Between a robot's base cover and the round skirt above it runs an open recess, 19 mm high, and a ring must close the view into it. The ring stands on the ABS cover's ledge, which is 11 mm wide. Seen from the robot's centre, the ledge is 171 mm above the floor in front, 217 at 39 degrees, 291 at the sides and 299 behind; its outer radius is 186 mm at 310 mm height, and grows by 0.145 mm per mm downward. The skirt continues the same cone with a 2.8 mm wall, and its halves are pulled off outward in service. A laser scanner, 171 mm ahead of the centre, needs at least 140 degrees of free view at 186 mm height. Two fans of light cross the ring at about 187 mm, 52 mm to either side. It is wiped with disinfectant; 100 are needed a year.

The ring has to follow a ledge that climbs 128 mm from front to back, so I mould it in ABS as one closed ring, which also bonds to the ABS cover. Paint protects it.

Its section is a foot 9 mm wide on the ledge and a wall that leans inward as it rises, 5 mm over 22. That lean gives all the draft the mould needs. The wall ends 27 mm above the ledge, 8 mm higher than the skirt's edge, so no one looks over it. It stays 4.6 mm or more inside the skirt, and the skirt's halves come off freely.

The window is a slot 140 mm long and 8 mm high, centred at 186 mm. From the scanner its ends open about 160 degrees, and both fans of light pass through it as well, less their outer ends. In the mould it would need a slide, so it is routed afterwards.

The part in build123d (millimetres):

```python
"""Base trim."""

import math
from bisect import bisect
from build123d import *

BASE_W = 490
SKIRT_R = 186
SKIRT_Z = 310
SKIRT_TAPER = 0.145
SKIRT_LOW = [(0, 190), (15, 190), (21, 194), (27, 206), (39, 236), (54, 268), (70, 293), (90, 310), (120, 318), (180, 318)]
RECESS = 19  # between base cover and skirt
SCAN_W, SCAN_H, SCAN_Z = 140, 8, 186  # slot for the laser under the skirt's edge
CUT = Mode.SUBTRACT


def sin(a):
    return math.sin(math.radians(a))


def cos(a):
    return math.cos(math.radians(a))


def curve(rows, x):
    """The values at x of a smooth curve through the rows that never overshoots them."""
    xs = [r[0] for r in rows]
    k = min(max(bisect(xs, x) - 1, 0), len(rows) - 2)
    rate = lambda i: [(v - u) / (xs[i + 1] - xs[i]) for u, v in zip(rows[i][1:], rows[i + 1][1:])]
    slope = lambda i: [2 * p * q / (p + q) if p * q > 0 else 0 for p, q in zip(rate(max(i - 1, 0)), rate(min(i, len(rows) - 2)))]
    h = xs[k + 1] - xs[k]
    t = (x - xs[k]) / h
    return [(1 + 2 * t) * (1 - t) ** 2 * a + t * (1 - t) ** 2 * h * p + t * t * (3 - 2 * t) * b + t * t * (t - 1) * h * q
            for a, b, p, q in zip(rows[k][1:], rows[k + 1][1:], slope(k), slope(k + 1))]


def level(rows, a):
    """The height at bearing a of an edge that is alike on left and right."""
    return curve([(-rows[1][0], rows[1][1]), *rows, (360 - rows[-2][0], rows[-2][1])], abs((a + 180) % 360 - 180))[0]


def polar(r, a, z):
    return Vector(r * sin(a), -r * cos(a), z)


def loop(points):
    return Wire([Edge.make_spline(list(points), periodic=True, parameters=list(range(len(points) + 1)))])


def rings(profile, step=5):
    """profile(bearing) gives the corners of a section; this gives each corner's points all round."""
    return list(zip(*(profile(-180 + k * step) for k in range(round(360 / step)))))


def swept(section, smooth=(), capped=False):
    """The solid that a section sweeps. smooth: (first, last) rings that one curved face joins. capped: flat ends in place of a closed section."""
    wires, ends, faces, k = [loop(r) for r in section], dict(smooth), [], 0
    while k < len(wires) - capped:
        last = ends.get(k, k + 1)
        faces += Shell.make_loft([wires[i % len(wires)] for i in range(k, last + 1)]).faces() if k in ends else [
            Face.make_surface_from_curves(wires[k].edge(), wires[last % len(wires)].edge())]
        k = last
    return Solid(Shell(faces + ([Face(wires[0]), Face(wires[-1])] if capped else []))).fix()


def skirt_r(z):
    return SKIRT_R - SKIRT_TAPER * (z - SKIRT_Z)


def base_trim_section(a):
    z = level(SKIRT_LOW, a) - RECESS
    r = skirt_r(z)
    return [polar(r - i, a, z + h) for i, h in ((1, 1), (1, 3), (7, 5), (12, RECESS + 8), (15.5, RECESS + 8), (10, 2), (10, 0.2))]


with BuildPart() as trim:
    add(swept(rings(base_trim_section, 3)))
    with BuildSketch(Plane.XZ):
        with Locations((0, SCAN_Z)):
            SlotOverall(SCAN_W, SCAN_H)
    extrude(amount=BASE_W / 2, mode=CUT)

result = trim.part
```
